A motor in the robot's hand closes the gripper by pulling a nut along a screw. Design the screw; 100 a year.

Datum: the rear face of the thrust bearing, forward positive. The bearing, 8 x 16 x 5 mm, takes the pull as the jaws close. A bronze bush with an 8 mm bore follows from 5 to 15 mm. The nut has an M8 thread and is 16 mm long; its rear face travels from 26.2 to 34.7 mm, and a block stands right ahead of its foremost position. Behind, a bronze washer 15 mm across has its face at -23 mm and takes the push as the jaws open.

The motor's shaft is 6 mm thick with two flats 5 mm apart, and its tip reaches -7 mm. It gives 2.6 N m at peak, which puts 4.0 kN on the nut. The motor's bearings must see no thrust.

The load is tension and torque together on a thin core, so I turn it from 42CrMo4, bought quenched and tempered.

A 14 mm collar runs from the thrust bearing back to 0.2 mm short of the rear washer. Closing pull goes into the bearing and opening push into the washer; the motor feels neither. In front of the collar an 8 mm journal passes bearing and bush.

The M8 thread starts at 22 mm, behind the nut's rearmost position, and ends at 50.2 mm, just short of the block ahead. A 6.2 mm relief behind it lets the threading tool run out. That neck is the thinnest place: 4.0 kN gives 133 MPa and 2.6 N m gives 56 MPa of shear, together about 164 MPa. The steel stands several times that.

The drive is a 5.1 mm slot milled across the collar, 16.8 mm deep. It takes the shaft's flats, slides on without a fastener and forgives a small offset between motor and screw. The two cheeks beside the slot are stressed more than the neck. The edges of the flats bear 3.2 mm apart, so 2.6 N m presses each cheek outward with 0.8 kN. Spread evenly along the shaft, this acts 8.9 mm from the slot's floor and bends the cheek with about 330 MPa. The steel yields at about 750 MPa, a little over twice that.

The part in build123d (millimetres):

```python
"""Jaw screw. z points forward; the thrust bearing's rear face, the brief's datum, lies at z = 115."""

from build123d import *

HAND_PLATE = 89
PIVOT = (153, 26)
THREAD_U = 137
NUT_HALF = 8
NUT_TRAVEL = (-3.8, 4.7)
THRUST_U, THRUST_BEARING, BACK_WASHER = 120, (8, 16, 5), (6.2, 15, 3)
NOSE_U = PIVOT[0] + NUT_HALF + NUT_TRAVEL[1]
CUT = Mode.SUBTRACT


def block(xs, ys, zs, mode=Mode.ADD):
    with Locations((sum(xs) / 2, sum(ys) / 2, sum(zs) / 2)):
        Box(*(abs(b - a) for a, b in (xs, ys, zs)), mode=mode)


def both(v):
    return -v, v


def turned(*corners, mode=Mode.ADD):
    """Revolves about z a profile of (diameter, z) or (diameter, z, chamfer)."""
    spots, points = [Vector(c[0] / 2, 0, c[1]) for c in corners], []
    for k, c in enumerate(corners):
        near = (spots[k - 1], spots[(k + 1) % len(spots)])
        points += [spots[k] + (n - spots[k]).normalized() * c[2] for n in near] if len(c) > 2 else [spots[k]]
    revolve(Face(Wire.make_polygon(points)), Axis.Z, mode=mode)


back, collar = HAND_PLATE + BACK_WASHER[2] + 0.2, THRUST_U - THRUST_BEARING[2]
with BuildPart() as p:
    turned((0, back), (14, back, 0.5), (14, collar, 0.3), (8, collar), (8, THREAD_U - 3), (6.2, THREAD_U - 3), (6.2, THREAD_U), (8, THREAD_U), (8, NOSE_U - 0.5, 0.9), (0, NOSE_U - 0.5))
    block(both(2.55), both(8), (back, 109), CUT)

result = p.part
```
